This door closes the battery bay in the back of an indoor toy robot; 100,000 are needed a year. From the opening's lower corner on its pocket side, x across (to the left, seen from outside) and z up, the opening measures 39.1 × 25.6 mm, with a niche on to x 44.3 below z 14.6. Around it lies a recess 2 mm deep, from x −0.45 to 45.65 and z −1.35 to 26.95, its far upper corner cut off between (45.65, 18.6) and (41.2, 26.95). The housing has 5 mm wide pockets, 1.9 mm deep, under a 1 mm ledge at z 4 and 15, and a 1.65 mm pilot hole at (41.5, 17). The cell's face lies 2.7 mm below the recess's floor, must have room to swell, and is steadied by a 4 mm foam pad. Only an adult with a tool may open the door, and nothing may come loose.

The door must sit flush, stay shut against a child and keep its fastener. I mould it in ABS, 45.8 × 28 mm and 2 mm thick, which leaves 0.15 mm around it in the recess.

Two tabs, 1 mm thick and 4.7 mm wide, reach 1.5 mm past the opening's edge and hook under the ledge. The plate's edge is notched above them, so that they need no slide in the tool. One screw then holds the far side. Its countersunk hole narrows to 1.7 mm: a 2 mm thread is driven through once, after which a 1.4 mm waist turns freely and the screw can't drop out, though it could still be wound out.

Two lips, 1.3 mm wide, run just inside the opening's long edges and stiffen the plate. Tabs and lips end 2.1 mm below the recess's floor. That leaves 0.6 mm to the cell, so only the foam presses on it.

The model, in build123d:

```python
"""Battery door. It hooks under the back's wall with two tabs, swings down flush into its frame, and is held by a screw that can't drop out of it.
The origin is the robot's: the opening's lower corner on the pocket side lies at x -20.7, z 187.6, the recess's floor at y 19, and y points outward."""

import math
from collections import namedtuple
from build123d import *

DRAFT = 0.8
SMOOTH = 99  # as an ease: the blend takes the whole of both sides
FRONT = Plane.XZ
Screw = namedtuple("Screw", "d length head head_high pilot spigot boss well")
SMALL = Screw(2, 6, 3.8, 1.6, 1.65, 3.6, 4.3, 4.2)
CUT = Mode.SUBTRACT
BACK_Y = 19
CELL_Z = 200.4
BAY = (-20.7, 18.4, 12.8)
PLUG_NICHE = (23.6, 202.2)
DOOR_THICK, DOOR_LAP, DOOR_TABS = 2, 1.2, (191.6, 202.6)
DOOR_LEDGE = 1  # the back's wall over the door's tabs, which so leave the cell room to swell
DOOR_SCREW = (20.8, 204.6)
DOOR_WAIST = (1.4, 4)


def lean(degrees):
    return math.tan(math.radians(degrees))


def spans(corners, eases):
    """Splits a run of corners into straights and blends. A span lists its poles as (corner, part of the way to the next)."""
    cuts = []
    for length, a, b in zip(corners, eases, eases[1:]):
        start, end = min(a / length, 0.4), min(b / length, 0.4)
        if SMOOTH in (a, b):
            start, end = (0.5, 0.5) if a == b else (1 - end, end) if a == SMOOTH else (start, 1 - start)
        cuts.append((start, 1 - end))
    found = []
    for k, (start, end) in enumerate(cuts):
        following = (k + 1) % len(cuts)
        if SMOOTH not in eases[k:k + 2]:
            found.append([(k, start), (k, end)])
        if eases[k + 1]:
            found.append([(k, end), (k, 1), (following, cuts[following][0])])
    return found


def poles(points, eases, closed):
    """The poles of each span of a polygon with eased corners."""
    points, eases = (points + points[:1], [*eases, eases[0]]) if closed else (points, [0, *eases, 0])
    lengths = [(b - a).length for a, b in zip(points, points[1:])]
    return [[points[k] + (points[k + 1] - points[k]) * t for k, t in span] for span in spans(lengths, eases)]


def curve(points):
    return Edge.make_line(*points) if len(points) == 2 else Edge.make_bezier(*points)


def patch(grid):
    if len(grid) == len(grid[0]) == 2:
        (a, b), (d, c) = grid
        if abs((b - a).cross(d - a).normalized().dot(c - a)) < 1e-8:
            return Face(Wire.make_polygon([a, b, c, d]))
    return Face.make_bezier_surface(grid)


def sculpt(net, across, closed=False):
    """A solid over a net of sections, each (ease, corners). across: the ease of each corner. An open net is a half, flat on its parting."""
    rows = [poles(points, across, closed) for _, points in net]
    steps = [sum((q - p).length for p, q in zip(a[1], b[1])) / len(a[1]) for a, b in zip(net, net[1:])]
    grids = [[[[p + (q - p) * t for p, q in zip(rows[k][j], rows[k + 1][j])] for k, t in band] for j in range(len(rows[0]))]
             for band in spans(steps, [0, *(ease for ease, _ in net[1:-1]), 0])]
    faces = [patch(grid) for band in grids for grid in band]
    ends = [[] if closed else [Edge.make_line(row[0][0], row[-1][-1])] for row in (rows[0], rows[-1])]
    faces += [Face(Wire([*map(curve, row), *end])) for row, end in zip((rows[0], rows[-1]), ends)]
    if not closed:
        faces.append(Face(Wire([curve([line[k] for line in band[k]]) for k in (0, -1) for band in grids] + ends[0] + ends[1])))
    return Solid(Shell(faces))


def grown(outline, by):
    """A polygon with each side moved outward."""
    points = [Vector(*p[:2]) for p in outline]
    turn = math.copysign(1, sum(a.cross(b).Z for a, b in zip(points, points[1:] + points[:1])))
    normals = [(b - a).normalized().cross(Vector(0, 0, turn)) for a, b in zip(points, points[1:] + points[:1])]
    moved = [p + (a + b) * (by / (1 + a.dot(b))) for p, a, b in zip(points, normals[-1:] + normals, normals)]
    return [(p.X, p.Y, *old[2:]) for p, old in zip(moved, outline)]


def stack(plane, outline, levels, ease=0):
    """An outline, its corners (u, v) or (u, v, ease), lofted through levels (height, inset) or (height, inset, ease)."""
    net = [((*level, 0)[2], [plane.from_local_coords((*p[:2], level[0])) for p in grown(outline, -level[1])]) for level in levels]
    return sculpt(net, [(*p, ease)[2] for p in outline], closed=True)


def pad(plane, outline, start, end, draft=DRAFT, ease=0):
    """An outline extruded with draft. It narrows toward its end, or widens if the draft is negative."""
    return stack(plane, outline, [(start, 0), (end, abs(end - start) * lean(draft))], ease)


def oblong(u0, u1, v0, v1):
    return [(u0, v0), (u1, v0), (u1, v1), (u0, v1)]


def turned(plane, at, profile, side=1):
    """A profile of corners (radius, height) or (radius, height, ease), revolved about the plane's normal through at."""
    points = [plane.from_local_coords((at[0], at[1] + p[0], side * p[1])) for p in profile]
    section = Face(Wire([curve(span) for span in poles(points, [(*p, 0)[2] for p in profile], True)]))
    return Solid.revolve(section, 360, Axis(plane.from_local_coords((*at, 0)), plane.z_dir))


def bay_outline(by=0):
    (side, top), low, high = PLUG_NICHE, CELL_Z - BAY[2], CELL_Z + BAY[2]
    return grown([(BAY[0], low), (side, low), (side, top), (BAY[1], top), (BAY[1], high), (BAY[0], high)], by)


def door_outline(by=0):
    (_, low), (side, _), *_, (corner, high), _ = bay_outline(DOOR_LAP)
    return grown([(BAY[0] - 0.3, low), (side, low), (side, DOOR_SCREW[1] + 1.6), (corner + 0.8, high), (BAY[0] - 0.3, high)], by)


edge, face, land = BAY[0] + 0.2, BACK_Y + DOOR_THICK, (DOOR_WAIST[0] + SMALL.d) / 4
with BuildPart() as door:
    add(stack(FRONT, door_outline(), [(-BACK_Y, 0), (0.3 - face, 0.03), (-face, 0.3)], 1.2))
    add([pad(FRONT, oblong(BAY[0] + 1.7, BAY[1] - 2, CELL_Z + way * (BAY[2] - 1.4), CELL_Z + way * (BAY[2] - 0.1)), -BACK_Y - 0.3, 2.1 - BACK_Y)
         for way in (1, -1)])  # lips that stiffen it
    for z in DOOR_TABS:
        add(pad(FRONT, oblong(edge - 1.7, edge + 1.5, z - 2.35, z + 2.35), -BACK_Y - 0.3, DOOR_LEDGE + 1.1 - BACK_Y))
        add(pad(FRONT, oblong(edge - 2.2, edge, z - 2.6, z + 2.6), DOOR_LEDGE + 0.1 - BACK_Y, -face - 1, -DRAFT), mode=CUT)
    add(turned(FRONT, DOOR_SCREW, [(0, BACK_Y - 1), (land, BACK_Y - 1), (land, face - 2.1 + land), (2.6, face + 0.5), (0, face + 0.5)], -1), mode=CUT)

result = door.part
```
